On the cuff of an air-driven glove sits a flat case that traps an air distributor; this is its lower half. The tubes' plane is z = 0, x points to the fingers, and the origin is the distributor's middle. The distributor is a 7.5 mm round bar, 53 mm long, along y. Tubes of 7 mm leave forward at y = ±7.5 and ±22.5 and backward at y = -21. The 7 mm supply hose enters from behind at y = 21 and will be tugged. The cover meets the base at z = 0 with a rim 73 mm wide and 45 mm long, slightly pointed in front. Its bosses end at z = -0.5, at (-10, ±28.5), for 2.2 x 6.5 mm tapping screws with 4.2 mm heads, driven from below. Underneath, a hook patch, 24 mm along x and 34 mm along y, needs a flat at x = 5. Volume: 20,000 a year.

A tray holds everything with no fixings except the two cover screws. It is moulded in ABS with a 1.8 mm floor, and is 7 mm deep. The sides flare out toward the rim, which gives the mould its draft.

Two ribs at y = ±14.5 carry the distributor in half-round seats with 0.05 mm of room. The five branch tubes pass through notches 0.25 mm larger in radius, so they are not pinched. The hose's notch is 3.2 mm in radius: closed by the cover, it squeezes the 7 mm hose to 6.4 mm. That steadies the hose but doesn't hold a tug: silicone of 60 Shore A with a 4 mm bore presses on the 1.8 mm wall with about 0.2 MPa over 36 mm², or 7.5 N, and at a friction of 0.7 that holds 5 N, while a snagged hose can pull 30 N; the other 25 N would reach the barb. So the hose's designer is asked for a collar that sits just inside the wall: 4 mm of 7 x 10 mm silicone tube, fixed with silicone adhesive 10 mm from the hose's end, which is too wide for the 6.4 mm hole. A pull of 30 N on its 88 mm² of adhesive is 0.34 MPa, and silicone adhesive bears about 1 MPa. The hose doesn't have this collar yet, and until it does, a hard tug still reaches the barb. The tray has room for it, with 5.2 mm from the hose's axis to the floor. The collar can't pass the notch, so the hose is pushed on its barb before the distributor is laid in the tray.

The screw posts are hollow from below. The heads sink to z = -2.2, well clear of the wearer's cuff, and 1.7 mm of plastic remains under them. That leaves 4.8 mm of screw for the cover. The wells lie outside the hook patch, so the patch has an unbroken flat.

CAD program (CadQuery, mm):

```python
"""Manifold base."""

import math
import cadquery as cq

TUBE = 7
CASE_REAR, CASE_CORNER, CASE_NOSE, CASE_END, CASE_SIDE, CASE_ROUND = -19.5, 18, 23, 30, 35, 4
CASE_HALF = 7
CASE_FLARE = 1.5
CASE_WALL = 1.8
FRONT_PORTS = {"index": -22.5, "middle": -7.5, "ring": 7.5, "little": 22.5}
REAR_PORT, HOSE_GRIP = 21, 6.4  # the case squeezes the hose to steady it; a collar on the hose, just inside the wall, must relieve its barb
GALLERY_X = 0
GALLERY = 7.5
GALLERY_HALF = 26.5
CASE_SCREWS, CASE_RIBS = [(-10, -28.5), (-10, 28.5)], (-14.5, 14.5)
CLEAR = 2.5
SCREW_HEAD = 5
POST_D = 7.8
DRAFT = 1


def peg(x, y, root, tip, d, draft=DRAFT):
    """A drafted round peg, of diameter d at its tip."""
    flare = abs(tip - root) * math.tan(math.radians(draft))
    return (
        cq.Workplane("XZ", origin=(x, y, 0))
        .polyline([(0, root), (d / 2 + flare, root), (d / 2, tip), (0, tip)])
        .close()
        .revolve(360, (0, 0, 0), (0, 1, 0))
    )


def rib(x, y, root, tip, length, width, draft=DRAFT):
    """A drafted rib, length by width at its tip."""
    flare = 2 * abs(tip - root) * math.tan(math.radians(draft))
    return (
        cq.Workplane("XY", origin=(x, y, root))
        .rect(length + flare, width + flare)
        .workplane(offset=tip - root)
        .rect(length, width)
        .loft(ruled=True)
    )


def case_outline(z, grow):
    outline = (
        cq.Workplane("XY")
        .moveTo(CASE_REAR, -CASE_END)
        .threePointArc((0, -CASE_SIDE), (CASE_CORNER, -CASE_END))
        .lineTo(CASE_NOSE, 0)
        .lineTo(CASE_CORNER, CASE_END)
        .threePointArc((0, CASE_SIDE), (CASE_REAR, CASE_END))
        .close()
        .val()
    )
    nose = [v for v in outline.Vertices() if v.X > CASE_NOSE - 1]
    outline = outline.fillet2D(10 * CASE_ROUND, nose)
    corners = [v for v in outline.Vertices() if abs(v.Y) > CASE_END - 1]
    outline = outline.fillet2D(CASE_ROUND, corners)
    if grow:
        outline = outline.offset2D(grow, "arc")[0]
    return outline.moved(cq.Location(cq.Vector(0, 0, z)))


def case_form(*levels):
    return cq.Workplane(obj=cq.Solid.makeLoft([case_outline(*level) for level in levels], True))


def case_outside(side):
    return case_form((0, CASE_FLARE), (side * (CASE_HALF - 0.5), 0.2), (side * CASE_HALF, -0.3))


def case_half(side):
    """Cover (1) or base (-1) of the manifold: a tray with seats for the distributor and notches for the tubes."""
    roof = side * (CASE_HALF - CASE_WALL)
    half = case_outside(side).cut(case_form((0, CASE_FLARE - CASE_WALL), (roof, 0.4 - CASE_WALL)))
    for y in CASE_RIBS:
        half = half.union(rib(GALLERY_X, y, roof, 0, GALLERY + 4, 1.1))
    gallery = (
        cq.Workplane("XZ", origin=(GALLERY_X, 0, 0))
        .circle(GALLERY / 2 + 0.05)
        .extrude(GALLERY_HALF, both=True)
    )
    front = (
        cq.Workplane("YZ", origin=(CASE_NOSE, 0, 0))
        .pushPoints([(y, 0) for y in FRONT_PORTS.values()])
        .circle(TUBE / 2 + 0.25)
        .extrude(7, both=True)
    )
    rear = (
        cq.Workplane("YZ", origin=(CASE_REAR, -REAR_PORT, 0))
        .circle(TUBE / 2 + 0.25)
        .extrude(7, both=True)
    )
    hose = (
        cq.Workplane("YZ", origin=(CASE_REAR, REAR_PORT, 0))
        .circle(HOSE_GRIP / 2)
        .extrude(7, both=True)
    )
    return half.cut(gallery).cut(front).cut(rear).cut(hose)


CASE_SEAT = -2.2

base = case_half(-1)
for x, y in CASE_SCREWS:
    base = base.union(peg(x, y, CASE_WALL - CASE_HALF, -0.5, POST_D - 0.6))
    base = base.cut(peg(x, y, -CASE_HALF, CASE_SEAT, SCREW_HEAD - 0.2))
    base = base.cut(cq.Workplane("XY", origin=(x, y, CASE_SEAT)).circle(CLEAR / 2).extrude(3))

result = base
```
